Design the moving half of a small door latch. One fingertip pulls it back; a spring returns it; pushing the door shut must also work it.

The datum is the latch's centre on the door's outer face, +x toward the cover's edge.

- The housing's window is 24 mm long (x ±12) and 19 mm wide, with a rim 2.5 mm proud. Inside, the channel is 18.3 mm long from the centre to its closed end at −x, and about 18.5 mm wide.
- Hooks in the housing pass behind the slider at a depth of 10.2 mm.
- The cover's edge is at x = 30.6. Its inner face is 1.4 mm deep with paint.
- The spring, 5.5 mm outside and 4.5 inside, lies 6 mm deep from x = −19 and is 11.5 mm long when latched.

Travel is 4.5 mm, against 3 to 6 N. At rest the spring must be covered. Each chiller has four.

It slides on plastic, dry and often, so acetal suits it. It is injection moulded.

The block is 18.4 mm wide and 19.5 mm long, which leaves the 24 mm window 4.5 mm of travel. A recess for the fingertip goes down to a 1.5 mm floor, and its wall on the pulling side is bowed.

The tongue is 12 mm wide and ends at x = 33.6, so it holds 3 mm behind the cover's edge and has 1.5 mm of travel to spare when it lets go. Its upper face lies 1.8 mm deep, 0.4 mm clear of the painted sheet. A 45° ramp under the tip, 4 mm high, turns a push on the door into travel.

At rest 4.5 mm of the window would stand open behind the block, over the spring. A thin shutter, 15.4 mm wide, covers the spring and laps 1.5 mm under the rim; a slit of about 1.8 mm stays open at each side. At full travel it stops 0.3 mm short of the end wall. A tapered peg, 4.2 mm at its root, keeps the spring on its axis.

CAD program (CadQuery, mm):

```python
"""Latch slider."""

import cadquery as cq

T = 1.21  # all sheet steel; the inside radius of bends is the same
COATS = 0.2  # room for the powder on two faces
DOOR_W = 232
DOOR_GAP = 0.6
LATCH_X = 86
BEZEL = (42, 26, 2.5)
LATCH_WINDOW = (24, 19)
FINGER_R = 20
SLIDER_W = 18.4
LATCH_DEPTH = 10
LATCH_STROKE = 4.5
LATCH_CATCH = 3
SHUTTER_LAP = 1.5
TONGUE = DOOR_W / 2 + DOOR_GAP + LATCH_CATCH - LATCH_X
TONGUE_Z = -T - COATS - 0.4
RAMP = 4
SPRING_Z = -6
CUP_BACK = LATCH_STROKE - LATCH_WINDOW[0] / 2


def drafted(sketch, z0, z1, at=(0, 0), draft=1):
    """A block with the sketch's outline at z0 that narrows toward z1."""
    return (
        cq.Workplane("XY", origin=(at[0], at[1], z0))
        .placeSketch(sketch)
        .extrude(z1 - z0, taper=draft)
    )


length, width, under = LATCH_WINDOW[0] - LATCH_STROKE, SLIDER_W, TONGUE_Z
at, nose, shutter = (LATCH_STROKE / 2, 0), CUP_BACK + length - 1, LATCH_STROKE + SHUTTER_LAP + 1

outline = cq.Sketch().rect(length, width).vertices().fillet(1).reset()
slider = drafted(outline, under, BEZEL[2] - 0.6, at, 0.6).union(
    drafted(outline, under, -LATCH_DEPTH, at, 0.6)
)

# tongue with its ramp
tongue = (
    cq.Workplane("XZ")
    .polyline(
        [
            (nose, under),
            (TONGUE, under),
            (TONGUE, under - 0.7),
            (TONGUE - RAMP, under - 0.7 - RAMP),
            (TONGUE - 2 * RAMP, under - 3),
            (nose, under - 3),
        ]
    )
    .close()
    .extrude(12 / 2, both=True)
)

# covers the spring and bears under the bezel
cover = cq.Workplane("XY", origin=(CUP_BACK + 1 - shutter / 2, 0, under)).box(
    shutter, width - 3, -0.2 - under, centered=(True, True, False)
)

# peg in the spring
peg = (
    cq.Workplane("XZ", origin=(CUP_BACK + 1, 0, SPRING_Z))
    .polyline([(0, 0), (0, 2.1), (-5, 1.9), (-5, 0)])
    .close()
    .revolve(360, (0, 0, 0), (1, 0, 0))
)

# the finger's recess, bowed where it pulls
bowed = (
    cq.Sketch()
    .rect(length - 3, width - 3)
    .vertices()
    .fillet(1)
    .reset()
    .push([(FINGER_R - (length - 3.2) / 2, 0)])
    .circle(FINGER_R, mode="i")
    .reset()
)
recess = drafted(bowed, BEZEL[2], 1.5 - LATCH_DEPTH, at, 1)

result = slider.union(tongue).union(cover).union(peg).cut(recess)
```
